Three insulated poles of a 12 kV breaker stand in a row, 210 apart, on a welded steel frame. This part is the surface they stand on, and it also closes the frame's rear below them.

Take the middle pole's axis and the standing surface as datum.
- Each pole has four M10 threads in its foot, 120 front to rear by 100 across, centred on its axis. A rod on that axis, 68 across at its widest, must pass freely.
- The frame's side walls are 590 apart inside.
- A sloping wall, 4 thick, stands on the surface, with its outer face 91 in front of the axes.
- The frame's rear plane is 85 behind the axes. The floor's rear lip ends there, 45 below the datum.
- Pairs of lugs for the levers meet the underside 59 in front of each axis.
- A pin, 20 across and 37 long, joins each rod to its lever below the surface. It goes in from the rear once the pole stands, lying crosswise behind the pole with its axis 33 below the datum.

A closed pole pulls upward with 3,100 N. 3,000 frames a year.

I make the standing surface and the rear face from one sheet of 4 mm S235, laser-cut and folded once. The fold stiffens the rear edge, where the poles pull upward, and saves a weld along 590 mm.

The sheet is 590 wide and fits between the side walls. It runs from 99 in front of the pole axes to 85 behind them. The front edge thus passes under the sloping wall and a little beyond, which leaves a ledge for the weld. The rear face goes down 45 to the floor's lip and is welded there.

Each pole gets a hole of 76, which leaves 4 all round its rod, and four holes of 11 for M10 screws from below. Each screw takes about 3,100/4 = 775 N. The lugs need no holes, as they are welded on underneath.

Three openings, 88 wide and 23 high, are cut into the rear face's lower edge, one behind each pole. The pins that join rods and levers go in through them.

The model, in build123d:

```python
"""Deck. Its top lies on z = 0, the middle pole's axis at the origin."""

from math import acos, sin, tan
from build123d import *

Z = Vector(0, 0, 1)
UP = (Align.CENTER, Align.CENTER, Align.MIN)
SIDES = (-1, 1)
CLEAR = {3: 3.4, 4: 4.5, 5: 5.5, 6: 6.6, 8: 9, 10: 11, 12: 13, 16: 17}
POLE_PITCH = 210
POLES = (-POLE_PITCH, 0, POLE_PITCH)
POLE_X = 285
DECK_Z = 120
TRAY_L = 370
WALL = 4
HALF_W = 299
INNER_Y = HALF_W - WALL
LIP_Z = 75
DECK_X = 186
WINDOW_W, WINDOW_H, ROD_HOLE = 88, 23, 76
INSERTS = [(a * 60, b * 50) for a in SIDES for b in SIDES]


def outline(*corners):
    """A closed outline through corners (u, v), or (u, v, radius) where one is rounded."""
    points, runs = [Vector(*c[:2]) for c in corners], []
    for k, c in enumerate(corners):
        p = points[k]
        if len(c) < 3:
            runs.append((p,))
            continue
        back, on = (points[k - 1] - p).normalized(), (points[(k + 1) % len(points)] - p).normalized()
        half = acos(back.dot(on)) / 2
        leg, rise = c[2] / tan(half), c[2] / sin(half) - c[2]
        runs.append((p + back * leg, p + (back + on).normalized() * rise, p + on * leg))
    if sum(a.cross(b).Z for a, b in zip(points, points[1:] + points[:1])) < 0:
        runs = [run[::-1] for run in runs[::-1]]
    with BuildSketch() as sketch:
        with BuildLine():
            for run, following in zip(runs, runs[1:] + runs[:1]):
                if len(run) == 3:
                    ThreePointArc(*run)
                if (following[0] - run[-1]).length > 1e-6:
                    Line(run[-1], following[0])
        make_face()
    return sketch.sketch


def folded(t, *path, radius=None):
    """The section of sheet t thick whose middle runs along path; the inside radius is t unless given."""
    points, middle = [Vector(*p) for p in path], (radius or t) + t / 2
    normals = [Z.cross(b - a).normalized() for a, b in zip(points, points[1:])]
    faces = []
    for s in SIDES:
        face = [tuple(points[0] + normals[0] * (s * t / 2))[:2]]
        for p, a, b in zip(points[1:], normals, normals[1:]):
            mitre = p + (a + b) * (s * t / 2 / (1 + a.dot(b)))
            face.append((mitre.X, mitre.Y, middle - t / 2 if s * a.cross(b).Z > 0 else middle + t / 2))
        faces.append([*face, tuple(points[-1] + normals[-1] * (s * t / 2))[:2]])
    return outline(*faces[0], *faces[1][::-1])


rear, drop = TRAY_L - POLE_X, LIP_Z - DECK_Z
with BuildPart() as deck:
    extrude(Plane.XZ * folded(WALL, (DECK_X - POLE_X, -WALL / 2), (rear - WALL / 2, -WALL / 2), (rear - WALL / 2, drop)), INNER_Y, both=True)
    with Locations(*[(0, y) for y in POLES]):
        Hole(ROD_HOLE / 2)
        with Locations(*INSERTS):
            Hole(CLEAR[10] / 2)
        with Locations((rear, 0, drop)):
            Box(2 * WALL, WINDOW_W, WINDOW_H, align=UP, mode=Mode.SUBTRACT)

result = deck.part
```
